Between the tilting neck joint and the rolling head of a ball launcher, a pair of gears runs in the open. Fingers and hair must stay out. Design the cover; it tilts with the joint but doesn't roll.

All distances run forward from the tilt axis, along the roll axis.
- Gears at 31 to 38: a 62 mm wheel on the axis, and a 32 mm pinion centred 43.9 above it and 10 to one side.
- Behind: a carrier plate with its rim at 30.4 and a 3 mm lip. Two arms, 6 mm thick, reach forward at the sides, from x = ±34.7 out to ±43, with pilots for 2.9 mm screws at 50.
- Through the middle: the rolling sleeve, 56.6 mm across up to 42 and 61.6 from there on. The wider part is fitted after the cover.
- In front: the rolling head's back, flat at 64.5 out to a radius of 48.5 and, with the head upright, to 54 above and below the axis. Beyond that it falls away forward; with the head upright it is at 69, 66 mm above the axis. The head rolls 90° either way, and its drive backs off when something blocks it. It must never rub.
- Around: the neck's mouth, 99 mm wide.

Only hand contact loads it. Appearance matters. 10,000 a year.

The pinion sets the shape. It reaches 60 mm above the axis, so the tube is taller above (66 mm) than below (55 mm). At 96 to 97 mm wide it still swings inside the 99 mm mouth.

A hand's touch is all it bears, so 2.3 mm ABS, thinning to 2.0 at the rear edge, is enough, injection moulded with 1° of draft along the axis.

A 1.4 mm bulkhead at 39.6 shuts the gears in from the front, 1.6 mm clear of their faces. Its 59 mm hole passes the sleeve's 56.6 and lies behind its wider part, and the slots for the arms start at x = ±34.5. A 64 mm hole that passes the 61.6 too, with slots running out of it, would stop fingers but not hair: a 1.2 mm ring would stay open round the sleeve, and 4 by 6 mm beside each arm, right in front of the teeth. What is left is a bent gap of 1 to 1.2 mm, to be tried with loose hair. At 2 mm thick, the bulkhead would come within 0.4 mm of the wider part and could rub on it. The two mould halves meet in this wall, so only the side screws' holes need slides.

The rear edge butts on the carrier's rim and fits over its lip, which centres it. Slots in the bulkhead fit the arms and stop it turning. Two side screws sit in shallow wells, on pads that fill the space out to the wall. Solid pads would be 5.1 mm thick with the wall, and a 2 mm bulkhead is nearly as thick as the wall at its root, so sink marks would show outside. That is the other reason for 1.4. The bulkhead's slots also run out to the wall and on to 45.5 as cores in the pads, and the arms cover the cores' open sides. The pads are 9 mm wide and end at 54.5 in a half round, and the cores' ends are hollowed to follow the wells. That leaves 1.5 to 1.6 mm round the wells and cores, 2.3 at the cores' corners and up to 2.7 in the wall outside the cores, where the first mouldings must be looked at for marks.

The front rim ends at 62.9 at the sides and runs forward to 66 at the top, as it follows the upright head's back. At the closest this leaves about 1.6 mm for bearing play and moulding scatter. With the head rolled 90°, the tube stands open by about 15 mm at the top. There the bulkhead keeps fingers off the gears, and the drive backs off if the returning head meets one.

CAD program (build123d, mm):

```python
"""Barrel. The origin is where the roll axis meets the tilt axis; forward is -y and up is +z. The yoke is the carrier plate with its arms."""

import math
from build123d import *

DRAFT = 1.0
DEEP_DRAFT = 0.6
CLEAR = 3.2
WELL = 6.4
HEAD_WALL = 2.3
BARREL_BACK, BARREL_START, BARREL_END, BARREL_X, BARREL_UP, BARREL_DOWN, BARREL_SCREW = 30.4, 41, 70, 48, 66, 55, 50
BARREL_GAP = 1.6  # to the rolling head: wider than a seam, for the play of the bearing and the scatter of the mouldings
BULKHEAD = 39.6
BULKHEAD_T = 1.4
BULKHEAD_D = 59  # passes the sleeve, and lies behind its wider part
ARM_SLOT = (34.5, 45.4)  # from just inside the yoke's arm out to the wall
PAD_W = 9
YOKE_ARM = 6
HEAD_BACK = 64.5
YOKE_X = 43
AXES = {"x": Vector(1, 0, 0), "y": Vector(0, 1, 0), "z": Vector(0, 0, 1)}


def slope(degrees):
    return math.tan(math.radians(degrees))


def level(axis, w):
    """The sketch plane square to an axis at w. Its coordinates are (y, z), (x, z) or (x, y)."""
    return {"x": Plane.YZ.offset(w), "y": Plane.XZ.offset(-w), "z": Plane.XY.offset(w)}[axis]


def line_of(corners, closed=True):
    """A wire through corners (u, v) or (u, v, radius)."""
    spots, turns = [Vector(c[0], c[1]) for c in corners], []
    for k, (corner, p) in enumerate(zip(corners, spots)):
        if len(corner) < 3 or not corner[2]:
            turns.append((p, None, p))
            continue
        a, b = (spots[k - 1] - p).normalized(), (spots[(k + 1) % len(spots)] - p).normalized()
        half = math.radians(a.get_angle(b)) / 2
        run = corner[2] / math.tan(half)
        turns.append((p + a * run, p + (a + b).normalized() * (corner[2] / math.sin(half) - corner[2]), p + b * run))
    edges = []
    for k, (start, middle, end) in enumerate(turns):
        if middle is not None:
            edges.append(Edge.make_three_point_arc(start, middle, end))
        if closed or k + 1 < len(turns):
            edges.append(Edge.make_line(end, turns[(k + 1) % len(turns)][0]))
    return Wire(edges)


def outline(corners):
    return Face(line_of(corners))


def both_sides(half):
    return half + [(-c[0], *c[1:]) for c in reversed(half)]


def oblong(u0, u1, v0, v1, r=0):
    return outline([(u0, v0, r), (u1, v0, r), (u1, v1, r), (u0, v1, r)])


def prism(axis, profile, start, end, draft=DRAFT):
    """The profile drawn at start and extruded to end, narrowing by the draft."""
    face, run = profile.moved(level(axis, start).location), AXES[axis] * (end - start)
    face = face if face.normal_at().dot(run) > 0 else -face
    return Solid.extrude_taper(face, run, draft) if draft else Solid.extrude(face, run)


def block(x0, x1, y0, y1, z0, z1):
    return prism("z", oblong(x0, x1, y0, y1), z0, z1, 0)


def peg(axis, at, d, root, tip, draft=DEEP_DRAFT):
    """A boss or a cored hole from root to tip, d across at its tip."""
    plane = Plane(level(axis, root).from_local_coords(at), z_dir=AXES[axis] * (tip - root))
    length = abs(tip - root)
    return Solid.make_cone(d / 2 + length * slope(draft), d / 2, length, plane) if draft else Solid.make_cylinder(d / 2, length, plane)


def pin(axis, at, d, start, end):
    return peg(axis, at, d, start, end, 0)


def join(*solids):
    add(list(solids))


def cut(*solids):
    add(list(solids), mode=Mode.SUBTRACT)


def common(a, b):
    return Compound(a.intersect(b).solids())


def barrel_loft(*rows):
    """Through rows of (distance forward, how far the outline is grown there)."""
    def section(d, grow):
        power = lambda v: math.copysign(abs(v) ** (2 / (2.3 if v > 0 else 2)), v)
        turns = [(k + 0.5) * math.pi / 12 for k in range(24)]
        spots = [((BARREL_X + grow) * math.copysign(power(math.copysign(math.cos(t), math.sin(t))), math.cos(t)), -d, ((BARREL_UP if math.sin(t) > 0 else BARREL_DOWN) + grow) * power(math.sin(t))) for t in turns]
        return Wire([Edge.make_spline(spots[6:] + spots[:6], periodic=True, parameters=list(range(25)))])

    return Solid.make_loft([section(*row) for row in rows], ruled=True)


def barrel_body(inset, start=BARREL_BACK):
    return barrel_loft(*[(d, (d - BARREL_START) * slope(DRAFT) - inset) for d in (start, BARREL_END + inset)])


def gear_room():
    """The inside of the barrel behind its bulkhead; the yoke's lip centres its mouth."""
    return barrel_loft((BARREL_BACK - 1, 0.1 - HEAD_WALL), (BULKHEAD, -HEAD_WALL - 0.1))


def screw_pads():
    """They fill the space between the yoke's arms and the wall, and end in a half round about the screws' wells."""
    half, lean = PAD_W / 2, slope(DEEP_DRAFT)
    root, tip, end = half + (BARREL_SCREW - BULKHEAD) * lean, half - half * lean, -BARREL_SCREW - half
    side = outline([(-BULKHEAD, -root), (-BULKHEAD, root), (end, tip, half - 0.1), (end, -tip, half - 0.1)])
    return [common(prism("x", side, s * (YOKE_X - 1), s * BARREL_X, 0), prism("y", oblong(s * YOKE_X, s * (BARREL_X - 1.2), -5, 5), -BULKHEAD - BULKHEAD_T, -BARREL_SCREW - 6, DEEP_DRAFT)) for s in (-1, 1)]


def arm_slots():
    """They fit the yoke's arms and run on as cores in the pads, with ends that follow the screws' wells."""
    x0, x1 = ARM_SLOT
    return [prism("y", oblong(s * x0, s * x1, -YOKE_ARM / 2, YOKE_ARM / 2), -BULKHEAD, 3 - BARREL_SCREW, DEEP_DRAFT) - pin("x", (-BARREL_SCREW, 0), PAD_W, s * 30, s * 60) for s in (-1, 1)]


def barrel_holes():
    return [pin("x", (-BARREL_SCREW, 0), CLEAR, s * (YOKE_X - 1), s * 70) + pin("x", (-BARREL_SCREW, 0), WELL - 0.4, s * (YOKE_X + 2.2), s * 70) for s in (-1, 1)]


def barrel_end():
    """What is cut away in front, so that the rim follows the back of the head."""
    rim = BARREL_GAP - HEAD_BACK
    end = both_sides([(57, rim, 30), (70, rim - 4.6), (120, rim - 4.6), (120, -120)])
    return prism("x", outline([(c[1], c[0], *c[2:]) for c in end]), -100, 100, 0)


front = BULKHEAD + BULKHEAD_T
with BuildPart() as barrel:
    join(barrel_body(0))
    cut(gear_room(), barrel_body(HEAD_WALL, front))
    # pads for the screws; the bulkhead clears the sleeve, and its slots fit the yoke's arms and core the pads
    join(*screw_pads())
    cut(pin("y", (0, 0), BULKHEAD_D, -BULKHEAD, -front), *arm_slots())
    cut(barrel_end(), *barrel_holes())

result = barrel.part
```
